- Carries the piston's force out of a 25 mm air cylinder, over a 175.7 mm stroke, in a cleanroom.
- Datum: outer end, z inward.
- Outer end: M10 × 1.25 for a coupling that takes 18 mm and a 6 mm nut behind it. With the rod in, the cylinder's plate begins at z = 34 mm and its outer seal at 42 mm.
- 10 mm bush and rod seals, threaded over the outer end at assembly. With the rod out, the bush's middle is at z = 235.7 mm.
- Inner end: pieces with an 8 mm bore, 30 mm long in all, are clamped from z = 244.2 mm by an M8 × 1 nut with room for 10 mm of rod. Among them an 8 × 1 mm O-ring, slid on over the inner end, seals on the rod at z = 261.9 mm.
- Load 491 N push, 412 N pull. With the rod out, the piston's guide at z = 271.4 mm also pushes 147 N sideways.
- 800 a year.

The seals ask for a hard, smooth surface, so the rod is turned from 303 bar, ground and hard chromed. Its 9.92 mm diameter leaves room for the chrome and running play in the bush.

At z = 244.2 mm it steps to a 7.96 mm shank, and the shoulder takes the clamped pieces. Bending is worst there: 147 × 27.1 / 49.5 = 80 MPa. The relief before the M8 thread begins 0.5 mm inside the clamped stack, so the nut draws tight. Overall length is 284.2 mm.

The outer thread is 24.5 mm long, enough for coupling and nut. Its crests are turned to 9.94 mm so that they pass the bush.

Flats 8 mm apart hold the rod while nuts are tightened. At assembly both rod seals cross them. The seals' lips are 9.56 mm across when free, so on the full 9.92 mm the flats' sharp edges could nick them. Rounding these to 0.3 mm would still leave a 0.66 mm step at the flats' ends, where a lip can catch. So the rod is turned down to 9.2 mm from the relief to z = 35 mm, and the lips pass clear of the flats. A 1.5 mm ramp then lifts them onto the full diameter. It ends at z = 36.5 mm, so in service neither flats nor ramp run into the outer seal.

The part in FreeCAD (millimetres):

```python
"""Piston rod."""

import FreeCAD as App
import Part
from FreeCAD import Vector

STROKE = 175
OVERSTROKE = 0.7  # the middle of the stroke's tolerance, 0 to +1.4
TRAVEL = STROKE + OVERSTROKE
ROD_COVER_L = 32
CREST_PLAY = 0.06  # outside threads are turned so far under their size, class 6g
SPIGOT_L = 10
PISTON_L = 13
PISTON_BORE = 8
RETAINER_T = 2
BUMPER_T = 1.5
SLEEVE_L = 15
KEY_PILOT_DEPTH = 5
STACK_Z = ROD_COVER_L + SPIGOT_L + TRAVEL  # retracted
PISTON_Z = STACK_Z + BUMPER_T + RETAINER_T
SLEEVE_Z = STACK_Z + BUMPER_T - SLEEVE_L
ROD_D = 10
ROD_OUT = 40
ROD_PLAY, ROD_THREAD_L, ROD_RELIEF_D, ROD_RELIEF_W = 0.08, 24.5, 8.2, 2  # the play takes the chrome too
ROD_AF, ROD_FLAT_Z, ROD_FLAT_L, ROD_CHAMFER, SEAL_RAMP = 8, 29, 5.5, 0.9, 1.5
ROD_NECK_D, ROD_NECK_END = 9.2, 35  # holds the flats' edges below the rod seals' free lips, 9.56 across
SHANK_PLAY = 0.04
TAIL_CHAMFER = 0.6
TAIL_RELIEF_D = 6.6
TAIL_RELIEF_W = 2
TAIL_L = SLEEVE_L - KEY_PILOT_DEPTH
ROD_SHOULDER = ROD_OUT + SLEEVE_Z
ROD_TAIL = ROD_OUT + PISTON_Z + PISTON_L
TAIL_RELIEF_Z = ROD_TAIL - 0.5  # begins inside the piston, so that the nut draws tight
ROD_L = ROD_TAIL + TAIL_L


def half_section(points):
    """A closed outline of (radius, z), to be revolved about Z."""
    outline = [Vector(r, 0, z) for r, z in points]
    return Part.Face(Part.makePolygon(outline + outline[:1]))


ROD_R, SHANK_R = (ROD_D - ROD_PLAY) / 2, (PISTON_BORE - SHANK_PLAY) / 2
END_R, TAIL_R = (ROD_D - CREST_PLAY) / 2, (PISTON_BORE - CREST_PLAY) / 2  # under the chromed rod and the shank: the crests pass clear through bush and piston
ROD_END = [(END_R - ROD_CHAMFER, 0), (END_R, ROD_CHAMFER), (END_R, ROD_THREAD_L), (ROD_RELIEF_D / 2, ROD_THREAD_L),
           (ROD_RELIEF_D / 2, ROD_THREAD_L + ROD_RELIEF_W), (ROD_NECK_D / 2, ROD_THREAD_L + ROD_RELIEF_W + SEAL_RAMP),
           (ROD_NECK_D / 2, ROD_NECK_END), (ROD_R, ROD_NECK_END + SEAL_RAMP)]
ROD_SHANK = [(ROD_R, ROD_SHOULDER), (SHANK_R, ROD_SHOULDER), (SHANK_R, TAIL_RELIEF_Z - SEAL_RAMP), (TAIL_RELIEF_D / 2, TAIL_RELIEF_Z),
             (TAIL_RELIEF_D / 2, TAIL_RELIEF_Z + TAIL_RELIEF_W), (TAIL_R, TAIL_RELIEF_Z + TAIL_RELIEF_W),
             (TAIL_R, ROD_L - TAIL_CHAMFER), (TAIL_R - TAIL_CHAMFER, ROD_L)]


def spanner_flats(across_flats, z, length):
    """What a mill takes off two opposite sides, from z up."""
    return [Part.makeBox(2 * across_flats, across_flats, length, Vector(-across_flats, y, z))
            for y in (-1.5 * across_flats, 0.5 * across_flats)]


rod = half_section([(0, 0), *ROD_END, *ROD_SHANK, (0, ROD_L)]).revolve(Vector(0, 0, 0), Vector(0, 0, 1), 360)
rod = rod.cut(spanner_flats(ROD_AF, ROD_FLAT_Z, ROD_FLAT_L))

result = rod
Part.show(result)
```
